This is the backbone of a prosthetic hand (500 a year, dry use), measured from the wrist axis with x forward from the wrist plate's rear face, y toward the thumb and z to the back: it joins that plate, whose front is at x 5.5 mm, to four finger blocks 14 mm wide with knuckle axes at (91, 31.5, 2), (95, 10.5, 1), (91, -9, -2) and (87.5, -27.5, -6), each seated 24 mm behind its axis by a tongue 8 x 8 mm and an M3 screw. It holds the thumb's gearmotor by a 5.5 mm threaded nose at (12.5, 3.6, 0.8), whose pinion meshes at 18 mm centres with a gear borne in the wrist plate, the 3 mm front pin of that gear's axis (y 18, z -10) at x 54.5 to 58.5, a circuit board at z 8, and covers that leave 75 mm of width. The worst loads are 883 N forward at (71, 3.5, -3) and 314 N on one finger.

The load enters at the knuckles and leaves at a small wrist plate, so the part is a spine with a cross beam. It is milled from 7075-T6 and anodised; 500 a year would not repay a casting tool, and the seats need machining anyway.

The spine is 7 mm wide and 14.5 mm high. The 883 N pass 12 mm beside its middle, which bends it to about 110 MPa, far below the alloy's yield. The beam is 5 mm thick and steps from lug to lug, as the knuckles do. Bridges below it tie the little and middle fingers' lugs to the ring finger's lug and the spine, so neither has to twist alone under its finger's load.

Three M3 threads take the wrist plate. Two 2 mm dowel holes beside them set the gear mesh and the line of the swing axis, which screws in clearance holes could not. A post reaches down to the swing pin, and a slotted floor shields the board behind the thumb.

The part in CadQuery (millimetres):

```python
"""Chassis."""

import cadquery as cq

KNUCKLES = {"index": (91, 31.5, 2), "middle": (95, 10.5, 1), "ring": (91, -9, -2), "little": (87.5, -27.5, -6)}
SWING_Y = 18
SWING_Z = -10
NOSE_D, NOSE_PITCH, NOSE_L = 5.5, 0.5, 2  # threaded nose of the rotator's 10 mm planetary gearhead
SPINDLE_D = 3
BLOCK_HALF = 7
BLOCK_CROWN = -9
BLOCK_ROUND = 5
SEAM_X = -24
GROOVE_FLOOR = 0.6
TONGUE_X, TONGUE_W, TONGUE_FLOOR, LUG_X, DIGIT_SCREW_X, DIGIT_SCREW_SEAT = -32, 8, -4.5, -33, -28.3, -7.4
ROTATOR_X = 12.5
ROTATOR_Y = 3.6
ROTATOR_Z = 0.8
WRIST_T = 5.5
CHASSIS_SCREWS = [(-8.5, 3.5), (-13, -4), (-3.5, -8.5)]
DOWELS, DOWEL_D, DOWEL_L = [(-14.2, 2), (1.2, -9.7)], 2, 6  # they set the swing's gear mesh and bearing line
BEAM_Z, BEAM_BEHIND, RIB_Y, RIB_Z, DECK_TOP, FOOT_END, FOOT_BOTTOM = (0, 5), 4, (-12, -5), (-7.5, 7), -5.4, 15, -12
BRIDGE_Z = {n: KNUCKLES[n][2] + BLOCK_CROWN + BLOCK_ROUND for n in ("ring", "middle")}  # underside of the bridge on that lug's little-finger side
GUSSET_X, GUSSET_Y, GUSSET_R, GUSSET_END = 46, -1.5, 4, 7  # from the spine round the rotator to the middle lug
SWING_POST_X, SWING_POST_HALF, SWING_POST_BOTTOM = (54.5, 58.5), 2.95, -15
BOARD_Z = 8
BOARD_SCREWS = [(20, -9), (46.5, -9), (46.5, 20.5)]
BOARD_THREAD, CHASSIS_THREAD, SHELL_THREAD = 6.3, 6.6, 5.8
FLOOR_X, FLOOR_Y, FLOOR_Z, FLOOR_SLOT_X, FLOOR_SLOTS, FLOOR_SLOT_W = 37, (9.5, 33), 2.5, (45.5, 52.5), (13.2, 27.5), 3.4
PALM_SCREW, PALM_SEAT, PALM_PEG = (27.5, 1), -12.6, (52, -7.5)
SHELL_SCREWS = [(57.5, -19.8, 17), (63.5, 24.3, 21.5)]
PITCH = {1.6: 0.35, 2: 0.4, 3: 0.5, NOSE_D: NOSE_PITCH}


def across(x):
    return cq.Workplane("YZ", origin=(x, 0, 0))


def level(z):
    return cq.Workplane("XY", origin=(0, 0, z))


def boss(d, start, end):
    """A round feature from one point to another."""
    way = cq.Vector(end) - cq.Vector(start)
    return cq.Workplane(cq.Plane(start, normal=way)).circle(d / 2).extrude(way.Length)


def tapped(d, at, way, depth):
    """A blind thread, with its core drilled two pitches deeper."""
    start, way = cq.Vector(at), cq.Vector(way)
    thread = boss(d, start, start + way * depth)
    return thread.union(boss(d - PITCH[d], start, start + way * (depth + 2 * PITCH[d])))


def pad(xs, ys, zs):
    """A square feature between two values on each axis."""
    middle = (sum(xs) / 2, sum(ys) / 2, sum(zs) / 2)
    return cq.Workplane(origin=middle).box(abs(xs[1] - xs[0]), abs(ys[1] - ys[0]), abs(zs[1] - zs[0]))


def outline(workplane, corners, depth):
    """A prism through corners (u, v), or (u, v, radius) where they are rounded."""
    prism = workplane.polyline([c[:2] for c in corners]).close().extrude(depth)
    for u, v, radius in (c for c in corners if len(c) == 3):
        middle = workplane.plane.toWorldCoords((u, v, depth / 2))
        prism = prism.edges(cq.selectors.NearestToPointSelector(middle.toTuple())).fillet(radius)
    return prism


def rounded(workplane, us, vs, radius, depth):
    return outline(workplane, [(us[0], vs[0], radius), (us[1], vs[0], radius), (us[1], vs[1], radius), (us[0], vs[1], radius)], depth)


# The cross beam steps from lug to lug.
(ix, iy, _), (mx, my, _), (rx, ry, _), (lx, ly, _) = KNUCKLES.values()
h, back = BLOCK_HALF, LUG_X - BEAM_BEHIND
beam = [(ix + SEAM_X, iy + h), (ix + SEAM_X, my + h, 1.6), (mx + SEAM_X, my + h), (mx + SEAM_X, my - h), (rx + SEAM_X, my - h, 1.6), (rx + SEAM_X, ry - h),
        (lx + SEAM_X, ry - h, 1.6), (lx + SEAM_X, ly - h), (lx + back, ly - h + 2, 4), (lx + back, RIB_Y[1]), (rx + back, RIB_Y[1]), (mx + back, ry + h),
        (mx + back, SWING_Y - SWING_POST_HALF, 1.6), (SWING_POST_X[0], SWING_Y - SWING_POST_HALF), (SWING_POST_X[0], iy + h, 3.5)]
chassis = outline(level(BEAM_Z[0]), beam, BEAM_Z[1] - BEAM_Z[0])
for x, y, z in KNUCKLES.values():
    lug = [(y - h, BEAM_Z[0]), (y - h, z + BLOCK_CROWN, BLOCK_ROUND), (y + h, z + BLOCK_CROWN, BLOCK_ROUND), (y + h, BEAM_Z[0])]
    chassis = chassis.union(outline(across(x + LUG_X), lug, SEAM_X - LUG_X))

# Under the palm cover two bridges tie the little and middle lugs to the ring lug and the spine
bridge = [(GUSSET_X, RIB_Y[1]), (mx + back, GUSSET_Y, GUSSET_R), (mx + back, GUSSET_END), (rx + SEAM_X, GUSSET_END), (rx + SEAM_X, RIB_Y[1])]
chassis = (
    chassis
    .union(pad((lx + LUG_X, lx + SEAM_X), (ly + h, RIB_Y[0]), (BRIDGE_Z["ring"], BEAM_Z[0])))
    .union(outline(level(BRIDGE_Z["middle"]), bridge, BEAM_Z[1] - BRIDGE_Z["middle"]))
)

# Spine, foot, deck and the wall for the thumb's rotator
deck = [(ROTATOR_X - NOSE_L, RIB_Y[1]), (ROTATOR_X - NOSE_L, 4.5), (PALM_SCREW[0] + 3.5, 4.5, 3.5), (PALM_SCREW[0] + 3.5, RIB_Y[1])]
chassis = (
    chassis
    .union(pad((WRIST_T, rx + LUG_X), RIB_Y, (RIB_Z[0], BEAM_Z[1])))
    .union(pad((WRIST_T, lx + back), RIB_Y, RIB_Z))
    .union(pad((WRIST_T, FOOT_END), (-16.5, RIB_Y[0]), (RIB_Z[0], BEAM_Z[1])))
    .union(pad((WRIST_T, FOOT_END), (-7, 3.4), (FOOT_BOTTOM, RIB_Z[0])))
    .union(pad((WRIST_T, FOOT_END), (RIB_Y[1], 0), (RIB_Z[0], DECK_TOP)))
    .union(outline(level(RIB_Z[0]), deck, DECK_TOP - RIB_Z[0]))
    .union(pad((ROTATOR_X - NOSE_L, ROTATOR_X), (RIB_Y[1], ROTATOR_Y + 4.4), (RIB_Z[0], BEAM_Z[1])))
    .union(boss(7, (*PALM_SCREW, RIB_Z[0]), (*PALM_SCREW, PALM_SEAT)))
    .union(pad(SWING_POST_X, (SWING_Y - SWING_POST_HALF, SWING_Y + SWING_POST_HALF), (SWING_POST_BOTTOM, BEAM_Z[0])))
)

# A slotted floor shields the board behind the thumb.
floor = [(FLOOR_X, FLOOR_Y[0], 2), (mx + back, FLOOR_Y[0]), (mx + back, FLOOR_Y[1]), (FLOOR_X, FLOOR_Y[1], 8)]
chassis = chassis.union(outline(level(FLOOR_Z), floor, BEAM_Z[1] - FLOOR_Z))
for y in FLOOR_SLOTS:
    chassis = chassis.cut(rounded(level(FLOOR_Z), FLOOR_SLOT_X, (y - FLOOR_SLOT_W / 2, y + FLOOR_SLOT_W / 2), 1.6, BEAM_Z[1] - FLOOR_Z))
for at, bottom in zip(BOARD_SCREWS, (RIB_Z[0], RIB_Z[0], FLOOR_Z)):
    chassis = chassis.union(boss(5, (*at, bottom), (*at, BOARD_Z)))
    chassis = chassis.cut(tapped(2, (*at, BOARD_Z), (0, 0, -1), BOARD_THREAD))

for x, y, z in KNUCKLES.values():
    w = TONGUE_W / 2
    seat = [(x + TONGUE_X - 0.3, y - w, 2.6), (x + SEAM_X - 1, y - w), (x + SEAM_X, y - w - 1.4), (x + SEAM_X, y + w + 1.4), (x + SEAM_X - 1, y + w), (x + TONGUE_X - 0.3, y + w, 2.6)]
    chassis = (
        chassis
        .cut(outline(level(z + TONGUE_FLOOR), seat, 20))
        .cut(rounded(level(z + GROOVE_FLOOR), (x + TONGUE_X + 1, x + SEAM_X + 3), (y, y + 6), 2.6, 20))  # for the leads
        .cut(boss(3.2, (x + DIGIT_SCREW_X, y, z + BLOCK_CROWN), (x + DIGIT_SCREW_X, y, z)))
        .cut(boss(6.1, (x + DIGIT_SCREW_X, y, z + BLOCK_CROWN), (x + DIGIT_SCREW_X, y, z + DIGIT_SCREW_SEAT)))
    )
for x, y, _ in SHELL_SCREWS:
    chassis = chassis.cut(tapped(2, (x, y, BEAM_Z[1]), (0, 0, -1), SHELL_THREAD))
for at in CHASSIS_SCREWS:
    chassis = chassis.cut(tapped(3, (WRIST_T, *at), (1, 0, 0), CHASSIS_THREAD))
for at in DOWELS:
    chassis = chassis.cut(boss(DOWEL_D, (WRIST_T, *at), (WRIST_T + DOWEL_L / 2, *at)))  # H7, for m6 dowels
chassis = (
    chassis
    .cut(boss(3, (*PALM_SCREW, PALM_SEAT), (*PALM_SCREW, DECK_TOP)))
    .cut(boss(2.7, (*PALM_PEG, RIB_Z[0]), (*PALM_PEG, RIB_Z[0] + 3)))
    .cut(boss(NOSE_D, (ROTATOR_X - NOSE_L, ROTATOR_Y, ROTATOR_Z), (ROTATOR_X, ROTATOR_Y, ROTATOR_Z)))
    .cut(boss(SPINDLE_D, (SWING_POST_X[0], SWING_Y, SWING_Z), (SWING_POST_X[1], SWING_Y, SWING_Z)))
    .cut(boss(2, (sum(SWING_POST_X) / 2, SWING_Y, SWING_POST_BOTTOM), (sum(SWING_POST_X) / 2, SWING_Y, SWING_Z)))
)

result = chassis
```
